Needed: 1,200 a year of the beams that carry roller lanes in a mobile robot's rack, two under each of two levels.

- Each spans 630 mm between two posts of 45 mm aluminium profile with 10 mm slots. Integrators must be able to move it up or down.
- A lane bracket stands on top, held by M8 screws 24 mm either side of mid-span.
- A beam's share of lane and full totes is 25 kg. It should sag less than 1 mm.
- The rack is held to the robot by vertical M8 x 70 screws, 190 mm either side of mid-span and directly under the beams. Their heads are 13 mm across, and only 32 mm lies between them and the lower beams. These screws must come out with the rack assembled.
- Indoors, dry.

Moving the beam and screwing to its top anywhere both call for slots, so I use the posts' own 45 mm profile, sawn to 630 mm.

It is stiff enough by a wide margin. Counting only the four corner tubes, I is about 88,000 mm⁴. 245 N at mid-span sags it by 245 x 630³/(48 x 70,000 x 88,000) = 0.2 mm.

At each end a 13 mm cross-bore, 22.5 mm in, takes a quick connector that grips the post's slot. The posts need no drilling for it, and the beam can be moved.

A 70 mm screw can't leave through a 32 mm gap, so it must pass up through the beam. Two vertical 14 mm holes, at 125 and 505 mm from one end, let head and key through. They notch the slots' lips but leave the corner tubes whole. Only the lower pair needs them, but drilling all four keeps one part number.

The model, in CadQuery:

```python
"""Lane beam. It is drawn along z from one end, so mid-span lies at z = 315; in the rack z lies level and x stands vertical."""

import cadquery as cq

RACK_BOLT_X = 190
P, P_R, SLOT_W, SLOT_LIP, SLOT_ROOM, SLOT_FLOOR, CORE_D = 45, 3, 10, 4.5, 20, 8, 10.2
RACK_L = 720
BEAM_L = RACK_L - 2 * P
BARREL_D = 13
BARREL_AT = 22.5
BOLT_WAY = 14  # the rack's bolts and their driver pass through the lane beams, so that it lifts off whole


def profile(length):
    """A length of 45 x 45 along z."""
    half, neck, room = P / 2, SLOT_W / 2, SLOT_ROOM / 2
    flank = [
        (SLOT_FLOOR, SLOT_FLOOR - 2),
        (room + 2, room),
        (half - SLOT_LIP, room),
        (half - SLOT_LIP, neck),
        (half - 0.8, neck),
        (half + 0.2, neck + 1),
    ]
    slot = cq.Workplane("XY").polyline(flank + [(x, -y) for x, y in flank[::-1]]).close().extrude(length)
    body = (
        cq.Workplane("XY")
        .rect(P, P)
        .extrude(length)
        .edges("|Z")
        .fillet(P_R)
        .faces(">Z")
        .workplane()
        .hole(CORE_D)
        .faces(">Z")
        .workplane(origin=(0, 0, length))
        .rarray(P - 12.5, P - 12.5, 2, 2)
        .rect(8.5, 8.5)
        .cutThruAll()
    )
    for turn in (0, 90, 180, 270):
        body = body.cut(slot.rotate((0, 0, 0), (0, 0, 1), turn))
    return body


# cross-drilled along y for a quick connector at each end
barrels = (
    cq.Workplane("XZ")
    .pushPoints([(0, z) for z in (BARREL_AT, BEAM_L - BARREL_AT)])
    .circle(BARREL_D / 2)
    .extrude(P / 2, both=True)
)
bolt_ways = (
    cq.Workplane("YZ")
    .pushPoints([(0, BEAM_L / 2 + s * RACK_BOLT_X) for s in (-1, 1)])
    .circle(BOLT_WAY / 2)
    .extrude(P / 2, both=True)
)

result = profile(BEAM_L).cut(barrels).cut(bolt_ways)
```
